A geared hinge must slip at 0.95 N m, so that a knock on its arm does not break the teeth. This hub carries the gear and passes its torque on; 12 a year. It sits on a 3.96 mm shaft between two bush flanges 16 mm apart, and also locates the arm sideways. The bronze gear is 5 mm wide with a 6 mm bore and runs midway between the flanges. It is pressed against the hub with 800 N by a 0.5 mm shim, two disc springs about 1.6 mm high together, and a thin M6 x 0.5 nut 3 mm high. On the other side of the gear, an M3 screw fixes a round sleeve of 5 mm diameter that points outward and drives the arm; its foot stands 5.5 mm from the axis, its centre line 5.65 mm from the gear's mid-plane. The arm's hollow has 8.7 mm radius.

Gear, springs and nut have to stack on one side and the drive sleeve on the other, all within 16 mm. The hub is therefore a stud and a drum in one piece, turned from stainless 303 in one chucking so that bore, stud and friction face are true to each other.

The friction face is 13 mm across. Its mean radius is about 5 mm. The nut's side of the gear holds less, as the springs slip where their inner edge bears on the nut, 3.1 mm from the axis. With 800 N and a friction of 0.12, the clutch slips at 0.12 × 800 × (5 + 3.1) = 0.78 N m, short of 0.95 N m. The nut must therefore be tightened until the clutch slips at 0.95 N m, at about 980 N; the two springs, nested, give up to 1320 N. Slip in one direction then turns the nut loose with 0.12 × 980 × 3.1 = 0.36 N m, more than the 0.31 N m that the friction in its thread holds, so the nut is set with removable thread locker.

The stud is 5.97 mm, threaded M6 x 0.5. The fine thread leaves a wall of about 0.7 mm over the 4 mm bore, which sees just under 100 MPa at 980 N.

The drum is 15 mm across, with a milled flat and an M3 thread for the sleeve. A length of 15.94 mm gives the arm 0.06 mm of side play.

The part in CadQuery (millimetres):

```python
"""Clutch hub. Axis z, with z = 0 midway between the bushes' flanges and the stud toward +z. Its flat, at +x, carries the drive sleeve; its ends locate the arm between the bushes' flanges."""

import cadquery as cq

LEAD_IN = 0.3
WHEEL_W = 5
SHAFT_BORE = 4
SLOT_HALF = 8.75
BUSH_T = 0.75
CLUTCH_D, CLUTCH_FLAT, CLUTCH_FACE, CLUTCH_STUD = 15, 5.5, (13, 0.6), 5.97  # drum, its flat, friction face, stud M6 x 0.5
END_PLAY = 0.06
CLUTCH_SCREW_Y = -5.65
CLUTCH_HALF, DRUM_END = SLOT_HALF - BUSH_T - END_PLAY / 2, -WHEEL_W / 2 - CLUTCH_FACE[1]
STUD_LEAD_IN = 0.2


def clutch_outline():
    """Radius and height of the clutch hub, from the stud's end to the drum's."""
    stud, face, drum = CLUTCH_STUD / 2, CLUTCH_FACE[0] / 2, CLUTCH_D / 2
    return [(stud - LEAD_IN, CLUTCH_HALF), (stud, CLUTCH_HALF - LEAD_IN), (stud, -WHEEL_W / 2), (face, -WHEEL_W / 2), (face, DRUM_END), (drum, DRUM_END),
            (drum, LEAD_IN - CLUTCH_HALF), (drum - LEAD_IN, -CLUTCH_HALF)]


hub = (
    cq.Workplane("XZ")
    .polyline([(0, -CLUTCH_HALF), (0, CLUTCH_HALF), *clutch_outline()])
    .close()
    .revolve(360, (0, 0, 0), (0, 1, 0))
    .faces(">Z")
    .workplane()
    .hole(SHAFT_BORE)
)
hub = hub.faces("<Z").edges(cq.selectors.RadiusNthSelector(0)).chamfer(LEAD_IN)
hub = hub.faces(">Z").edges(cq.selectors.RadiusNthSelector(0)).chamfer(STUD_LEAD_IN)

flat = cq.Workplane("XY", origin=(CLUTCH_FLAT, 0, -CLUTCH_HALF)).box(
    CLUTCH_D, 2 * CLUTCH_D, DRUM_END + CLUTCH_HALF, centered=(False, True, False)
)
screw = cq.Workplane("YZ", origin=(0, 0, CLUTCH_SCREW_Y)).circle(3 / 2).extrude(CLUTCH_D)  # M3

result = hub.cut(flat).cut(screw)
```
